Please design the carrier at the motor end of a small greased gearbox. Heights are from its rear face, on which the motor lies; the origin is the motor axis.

The motor has a 7.96 mm register, 2 mm high, and two M2.5 threads 17 mm apart on the 45° line. Its 7.5 mm pinion must pass through. Three gears run on 2 mm hardened pins, which start at the rear face: at (9.23, 0.67) and (-6, 3.39), 22 mm long and steadied in front, and at (0, -7), 14 mm long and free in front. Gear stops are needed at heights 3.5, 10.7 and 7.1 mm in that order. The wheels sweep radii of 6.45, 9.2 and 9.2 mm, the first from height 3.7 mm. Pin loads reach 43 N, and 24 N on the free pin.

The front plate rests at height 23 mm in three 4.3 mm seats, on a 14.8 mm radius at 90°, 215° and 325°; M2 screws come 4.5 mm through it. A 35.5 mm bore tube slides over everything. 50,000 a year.

Everything in the gearbox is placed from this piece, so plate, posts and gear stops are one zinc die casting, with the holes finished in a jig.

The plate is 3 mm thick and 35.35 mm across, which lets the tube slide over. The motor seat is reamed to 8 mm: it centres the register and passes the pinion. Motor screws are countersunk, because the first wheel turns 0.7 mm above the plate.

Each pin is pressed into a 1.98 mm hole through a 4.2 mm pad that also stops its gear. The free pin therefore gets 7.1 mm of support.

Three posts rise to 23 mm. They start at 4.8 mm and taper by 1° a side for the die, ending at 4.1 mm to enter the seats. About 0.7 mm stays between posts and wheels. M2 threads run 6 mm deep. A flat on the rim keeps the gate's scar off the tube, and a notch marks the side away from the free pin.

CAD program (FreeCAD, mm):

```python
"""Rear plate."""

from math import acos, atan2, cos, degrees, radians, sin, tan
import FreeCAD as App
import Part
from FreeCAD import Vector


def polar(r, angle):
    return Vector(r * cos(radians(angle)), r * sin(radians(angle)), 0)


def bearing(way):
    return degrees(atan2(way.y, way.x))


OFFSET = 7
BOX_L = 26.5
SLEEVE_BORE = 35.5
REAR_FACE_D = 34.3
REAR_STEP = 1.5
INDEX_D = 1.6
FRONT_T, REAR_T, REAR_D, DRAFT = 5, 3, SLEEVE_BORE - 0.15, 1
POSTS = [polar(14.8, 90 + angle) for angle in (0, 125, -125)]  # they fit the front plate one way only
POST_D = 4.8
POST_M = 2
POST_THREAD = 6
POST_DRILLED = 7.5
POST_SEAT_DEPTH = 1.5
POST_TOP = BOX_L - FRONT_T + POST_SEAT_DEPTH
MOTOR_SCREWS = [polar(17 / 2, angle) for angle in (45, 225)]  # two M2.5, 17 apart, in the 520 motor's face
MOTOR_CLEAR = 2.9
MOTOR_SINK = 5.7
MODULE = 0.5
PINION, FIRST_WHEEL, WHEEL = 12, 25, 36  # the motor's pinion passes through the motor's seat
LEVEL = 3.6
PIN_TIGHT = 1.98
PAD_D = 4.2
PAD_H = 0.5
FIRST_CENTRES, CENTRES = MODULE * (PINION + FIRST_WHEEL) / 2, MODULE * (PINION + WHEEL) / 2
OUTPUT = polar(OFFSET, -90)  # the second gear runs on a short pin in line with the shaft
SPREAD = degrees(acos((FIRST_CENTRES**2 + OFFSET**2 - CENTRES**2) / (2 * FIRST_CENTRES * OFFSET)))
FIRST_PIN, THIRD_PIN = polar(FIRST_CENTRES, bearing(OUTPUT) + SPREAD), OUTPUT + polar(CENTRES, 120)
PADS = [(pin, PAD_H + k * LEVEL) for k, pin in enumerate((FIRST_PIN, OUTPUT, THIRD_PIN))]  # on the rear plate, under each gear
MOTOR_SEAT = 8


def drilled(d, depth):
    """A blind hole down from z = 0, with the drill's point."""
    point = Part.makeCone(0, d / 2, 0.3 * d, Vector(0, 0, -depth - 0.3 * d))
    return Part.makeCylinder(d / 2, depth, Vector(0, 0, -depth)).fuse(point)


def rear_casting():
    plate = Part.makeCylinder(REAR_FACE_D / 2, REAR_STEP)
    index = Part.makeCylinder(INDEX_D / 2, REAR_STEP, Vector(0, REAR_FACE_D / 2 - INDEX_D / 4, 0))
    plate = plate.cut(index)  # marks the side opposite the shaft
    rim = Part.makeCylinder(REAR_D / 2, REAR_T - REAR_STEP, Vector(0, 0, REAR_STEP))
    flat = Part.makeBox(REAR_D, 2 * REAR_D, 2 * REAR_D, Vector(REAR_D / 2 - 0.15, -REAR_D, -REAR_D))
    plate = plate.fuse(rim).cut(flat)  # keeps the gate's scar clear of the sleeve

    for place, d, height in [(post, POST_D, POST_TOP - REAR_T) for post in POSTS] + [(pin, PAD_D, pad) for pin, pad in PADS]:
        top_r = d / 2 - height * tan(radians(DRAFT))
        boss = Part.makeCone(d / 2, top_r, height, place + Vector(0, 0, REAR_T))
        plate = plate.fuse(boss)

    for screw in MOTOR_SCREWS:
        clear = Part.makeCylinder(MOTOR_CLEAR / 2, REAR_T + 1, screw + Vector(0, 0, -1))
        sink = Part.makeCone(0, MOTOR_SINK / 2, MOTOR_SINK / 2, screw + Vector(0, 0, REAR_T - MOTOR_SINK / 2))
        plate = plate.cut(clear).cut(sink)
    return plate


plate = rear_casting()
plate = plate.cut(Part.makeCylinder(MOTOR_SEAT / 2, POST_TOP + 1, Vector(0, 0, -1)))
for pin in (FIRST_PIN, OUTPUT, THIRD_PIN):
    plate = plate.cut(Part.makeCylinder(PIN_TIGHT / 2, POST_TOP + 1, pin + Vector(0, 0, -1)))
for post in POSTS:
    plate = plate.cut(Part.makeCylinder(POST_M / 2, POST_THREAD, post + Vector(0, 0, POST_TOP - POST_THREAD)))
    plate = plate.cut(drilled(0.8 * POST_M, POST_DRILLED).translated(post + Vector(0, 0, POST_TOP)))

result = plate.removeSplitter()
Part.show(result)
```
